Design the cover over the AAA cell of a children's toy; 100,000 a year are needed. It fills an opening 22.4 mm wide and at least 52.2 mm long in the toy's back, a little below the outer face, and rests on a cell holder 1.5 mm under that face. With x measured from the opening's middle, the holder has a 1.2 mm thick flange with two notches, 6.2 mm wide, centred 12 mm above and below the middle, whose outer edges lie at x = 11.9. A single screw at x = −6.3, halfway up the opening, goes into the holder: 2.2 mm thread, a waist of 1.5 mm for the 4.6 mm under its head, and a 4.2 mm head. Toy rules say that a tool must be needed to open it and that the screw must stay with the cover. It must hold even with the toy's body taken apart.

One screw is enough if the far edge hooks in, so this is a flat ABS moulding with two hooks.

- The plate is 22 × 51.8 × 1.2 mm, which leaves 0.2 mm at each long side and puts its face 0.3 mm below the back.
- The hooks are 5 mm wide, about 0.5 mm clear of the notches at each side. They reach out to x = 13.2, about 1.3 mm under the holder's own flange, with 0.1 mm of play below it. The body's shells play no part in holding the door.
- The screw hole is 1.8 mm. The 2.2 mm thread cuts its way through once; after that the 1.5 mm waist turns freely and the thread cannot fall back out.
- For lifting the door off, the edge beside the screw has a notch for a fingernail, 8 mm wide and 1.5 mm deep, which widens underneath.

CAD program (CadQuery, mm):

```python
"""Battery door."""

import cadquery as cq

WALL = 1.2
LEAD_IN = 0.3
DOOR_W = 22
DOOR_TOP = -0.3
HOLDER_TOP = DOOR_TOP - WALL
HOLDER_L = 51.8
TAB_Y = 12
TAB_W = 5
TAB_OUT = 2.2
TAB_PLAY = 0.1
NAIL_W, NAIL_DEPTH = 8, 1.5
SCREW_X = -6.3
DOOR_HOLE = 1.8

HOOK_TOP = HOLDER_TOP - WALL - TAB_PLAY

edge, sole = DOOR_W / 2, HOOK_TOP - WALL
hook = [(edge - WALL - 0.05, HOLDER_TOP), (edge - WALL, HOOK_TOP - 0.2), (edge - 0.2, sole), (edge + TAB_OUT, sole),
        (edge + TAB_OUT, HOOK_TOP - LEAD_IN), (edge + TAB_OUT - 2 * LEAD_IN, HOOK_TOP), (edge, HOOK_TOP), (edge, HOLDER_TOP)]

door = (
    cq.Workplane("XY", origin=(0, 0, HOLDER_TOP))
    .box(DOOR_W, HOLDER_L, WALL, centered=(True, True, False))
    .edges("|Z")
    .fillet(0.8)
)
for y in (TAB_Y, -TAB_Y):
    door = door.union(
        cq.Workplane("XZ", origin=(0, y, 0)).polyline(hook).close().extrude(TAB_W / 2, both=True)
    )

# a notch for a fingernail, bevelled underneath
nail_l, bevel = NAIL_DEPTH + 3, WALL / 2
nail = cq.Sketch().rect(nail_l, NAIL_W).vertices().fillet(1.4)
nail_wide = cq.Sketch().rect(nail_l + 2 * bevel, NAIL_W + 2 * bevel).vertices().fillet(1.4 + bevel)
notch = (
    cq.Workplane("XY", origin=(NAIL_DEPTH - edge - nail_l / 2, 0, HOLDER_TOP))
    .placeSketch(
        nail_wide,
        nail.moved(cq.Location(cq.Vector(0, 0, bevel))),
        nail.moved(cq.Location(cq.Vector(0, 0, WALL))),
    )
    .loft(ruled=True)
)
door = door.cut(notch)

door = door.faces(">Z").workplane(origin=(SCREW_X, 0, DOOR_TOP)).hole(DOOR_HOLE)

result = door
```
